Inside a parts washer, a small submersible pump is mounted in a sheet-steel housing. This piece carries it on the housing's flat back, which is the datum.

The pump weighs 0.55 kg. It has a flat mounting face with two lugs, 3 mm thick, whose holes for M4 screws are 84 mm apart. Its outlet is 50 mm above that face and must line up with a hose connection 60 mm above the datum. The M4 x 10 screws, with 0.5 mm washers, go in from the front; nobody can reach behind. Their ends must not touch the housing. The whole thing lies in degreaser, and the pump hums at 3,000 rpm. 8,000 needed yearly.

Outlet and hose line differ by 10 mm, so the pump has to stand 10 mm off the housing's back. A hat section does that with one strip of 0.91 mm DC01 from a progressive die. Its web is 24 mm wide and carries the pump; two 12 mm flanges lie on the housing for spot welds.

The strip is 100 mm long, which leaves 8 mm beyond the centre of each of the two 4.8 mm holes at 84 mm. Since nobody can hold a nut behind it, there is room under the web for square weld nuts, 7 mm wide and 3.5 mm high.

The screws reach 10 - 3 - 0.5 = 6.5 mm below the pump's face. That leaves 3.5 mm to the housing, so their ends neither jack the pump off its seat nor mark the sheet.

CAD program (FreeCAD, mm):

```python
"""Pump seat, drawn upside down: the pump's face is z = 0, and the flanges lie on the housing at z = 10."""

import FreeCAD as App
import Part
from FreeCAD import Vector
import math

THIN = 0.91
SCREW_HOLE = 4.8
PUMP_SCREWS = 84
SEAT_L, SEAT_W, SEAT_RISE, SEAT_FLANGE = 100, 24, 10, 12


def hat(width, height, flange, t):
    """Both faces of a sheet section, as corners (u, v, radius)."""
    x, y = width / 2, height - t
    near = [(-x - flange, y, 0), (-x, y, t), (-x, 0, 2 * t),
            (x, 0, 2 * t), (x, y, t), (x + flange, y, 0)]
    far = [(-x - flange, height, 0), (-x + t, height, 2 * t), (-x + t, t, t),
           (x - t, t, t), (x - t, height, 2 * t), (x + flange, height, 0)]
    return near + far[::-1]


PUMP_SEAT = hat(SEAT_W, SEAT_RISE, SEAT_FLANGE, THIN)


def outline(corners, x):
    """A closed wire across x, with its square corners rounded."""
    points = [Vector(x, u, v) for u, v, r in corners]
    starts, ends, arcs = [], [], []
    for i, p in enumerate(points):
        r = corners[i][2]
        back = (points[i - 1] - p).normalize() * r
        ahead = (points[(i + 1) % len(points)] - p).normalize() * r
        middle = p + (back + ahead) * (1 - math.sqrt(0.5))
        starts.append(p + back)
        ends.append(p + ahead)
        arcs.append(Part.Arc(p + back, middle, p + ahead).toShape() if r else None)

    edges = []
    for i, arc in enumerate(arcs):
        edges.append(Part.LineSegment(ends[i - 1], starts[i]).toShape())
        if arc:
            edges.append(arc)
    return Part.Wire(edges)


def strip(section, length):
    """A bent section along x, its u on y and its v on z."""
    return Part.Face(outline(section, -length / 2)).extrude(Vector(length, 0, 0))


seat = strip(PUMP_SEAT, SEAT_L)
for x in (-PUMP_SCREWS / 2, PUMP_SCREWS / 2):
    seat = seat.cut(Part.makeCylinder(SCREW_HOLE / 2, SEAT_RISE + 2, Vector(x, 0, -1)))

result = seat
Part.show(result)
```
